Drive pulley for a servo motor that reverses all day. Datum: the shoulder on the motor shaft, z = 0, +z toward the shaft end.

- Shaft: steel, 19 h6, ending at z = 40, with a 6 × 6 × 25 mm key centred at z = 16 and an M6 thread in its end. The shoulder is 22 mm across.
- A cap of 22 mm diameter, screwed to the shaft end, reaches back over it to z = 32 and holds the pulley endwise. Cap and screw end at z = 44.3 and must not stand out in front.
- Belt: H8M, 8 mm pitch, 40 mm wide, centred at z = 29.5.
- Two separate steel side flanges, 1.9 mm thick with a 62.8 mm bore, are to be held for good.
- Torque 15.2 N m peak, both ways. The belt may load the shaft with 490 N at most.
- Up to 60 K above room temperature; 3,000 a year.

The shaft's load limit sets the smallest size. At 15.2 N m, 24 teeth would pull 497 N, already too much. With 29 teeth the pull is 412 N and some is left for tension. That makes 72.48 mm over the teeth.

I turn the body from 6061-T6, which is light to reverse, and mill the grooves. The teeth are 47 mm long, centred at z = 29.5.

Reversing would hammer a loose key, so the bore is 18.95 mm and the pulley is shrunk on, 0.04 mm tight. Heat takes 19 × 11e-6 × 60 = 0.013 mm of that. A keyway backs up the fit.

A 50 mm recess from the front ends at z = 32. The cap bears on its floor and stays inside, and 7.6 mm of wall remains under the grooves.

Each end has a 62.6 mm seat for a flange, with a thin rim rolled over it, so there are no screws to work loose.

CAD program (FreeCAD, mm):

```python
"""Pulley. Its rims are rolled over the flanges."""

import math

import FreeCAD as App
import Part
from FreeCAD import Vector

LEAD_IN = 0.5
SHAFT_D = 19
SHAFT_UNDER = 0.01
SHAFT_SHOULDER = 18
KEY_W = 6
KEY_HUB_DEPTH = 2.8
TEETH, BELT_PITCH, CORD_HEIGHT, TEETH_Z, TEETH_L = 29, 8, 0.686, 24, 47
PULLEY_OD = round(TEETH * BELT_PITCH / math.pi - 2 * CORD_HEIGHT, 2)
GROOVE_R, GROOVE_DEPTH, GROOVE_FLANK, TOOTH_TIP_R = 2.63, 3.6, 7, 1
RIM_T = 1.9
RIM_SEAT = 62.6
LIP_D = 64
LIP_T = 0.7
RECESS_D, RECESS_Z = 50, 50
HUB_D, HUB_FIT, HUB_LEAD_IN = 34, 0.04, 0.3  # the fit carries the reversing torque, and the key backs it
HUB_BORE = SHAFT_D - SHAFT_UNDER - HUB_FIT


def polar(r, angle):
    return Vector(r * math.cos(math.radians(angle)), r * math.sin(math.radians(angle)), 0)


def section(points):
    """Half of a round piece, as (radius, z)."""
    corners = [Vector(r, 0, z) for r, z in points]
    return Part.Face(Part.makePolygon(corners + corners[:1]))


def tooth_profile():
    middle = PULLEY_OD / 2 - GROOVE_DEPTH + GROOVE_R
    along, across = polar(1, GROOVE_FLANK), polar(1, 90 + GROOVE_FLANK)

    # The tip round touches the flank and the outside diameter
    offset = middle * across.x + GROOVE_R + TOOTH_TIP_R
    reach = math.sqrt((PULLEY_OD / 2 - TOOTH_TIP_R) ** 2 - offset ** 2)
    tip = along * reach + across * offset
    tip_angle = math.degrees(math.atan2(tip.y, tip.x))
    outward = polar(1, tip_angle)
    bisector = outward - across
    bisector.normalize()

    root = Vector(middle, 0, 0) + across * GROOVE_R
    flank_end = tip - across * TOOTH_TIP_R
    tip_middle = tip + bisector * TOOTH_TIP_R
    land = polar(PULLEY_OD / 2, tip_angle)

    def opposite(p):
        return Vector(p.x, -p.y, 0)

    pitch = 360 / TEETH
    groove = [
        Part.Arc(opposite(land), opposite(tip_middle), opposite(flank_end)).toShape(),
        Part.LineSegment(opposite(flank_end), opposite(root)).toShape(),
        Part.Arc(opposite(root), Vector(middle - GROOVE_R, 0, 0), root).toShape(),
        Part.LineSegment(root, flank_end).toShape(),
        Part.Arc(flank_end, tip_middle, land).toShape(),
        Part.Arc(land, polar(PULLEY_OD / 2, pitch / 2), polar(PULLEY_OD / 2, pitch - tip_angle)).toShape(),
    ]
    edges = [e.rotated(Vector(0, 0, 0), Vector(0, 0, 1), i * pitch) for i in range(TEETH) for e in groove]
    return Part.Face(Part.Wire(edges))


TEETH_FROM, TEETH_TO = TEETH_Z - SHAFT_SHOULDER, TEETH_Z + TEETH_L - SHAFT_SHOULDER
PULLEY_BACK, PULLEY_FRONT, RECESS_FLOOR = TEETH_FROM - RIM_T - LIP_T, TEETH_TO + RIM_T + LIP_T, RECESS_Z - SHAFT_SHOULDER
PULLEY_BORE = [(RECESS_D / 2 + LEAD_IN, PULLEY_FRONT), (RECESS_D / 2, PULLEY_FRONT - LEAD_IN), (RECESS_D / 2, RECESS_FLOOR), (HUB_BORE / 2, RECESS_FLOOR), (HUB_BORE / 2, HUB_LEAD_IN), (HUB_BORE / 2 + HUB_LEAD_IN, 0)]
rear = [(HUB_D / 2, PULLEY_BACK), (LIP_D / 2, PULLEY_BACK), (LIP_D / 2, PULLEY_BACK + LIP_T), (RIM_SEAT / 2, PULLEY_BACK + LIP_T)]
front = [(RIM_SEAT / 2, PULLEY_FRONT - LIP_T), (LIP_D / 2, PULLEY_FRONT - LIP_T), (LIP_D / 2, PULLEY_FRONT)]

pulley = section([*PULLEY_BORE, (HUB_D / 2, 0), *rear, *front]).revolve(Vector(0, 0, 0), Vector(0, 0, 1), 360)

teeth = tooth_profile().extrude(Vector(0, 0, TEETH_L))
teeth = teeth.cut(Part.makeCylinder(RIM_SEAT / 2 - 1, TEETH_L + 2, Vector(0, 0, -1)))
teeth.translate(Vector(0, 0, TEETH_FROM))
pulley = pulley.fuse(teeth).removeSplitter()

keyway = Part.makeBox(SHAFT_D / 2 + KEY_HUB_DEPTH, KEY_W, RECESS_FLOOR, Vector(0, -KEY_W / 2, 0))
pulley = pulley.cut(keyway)

result = pulley
Part.show(result)
```
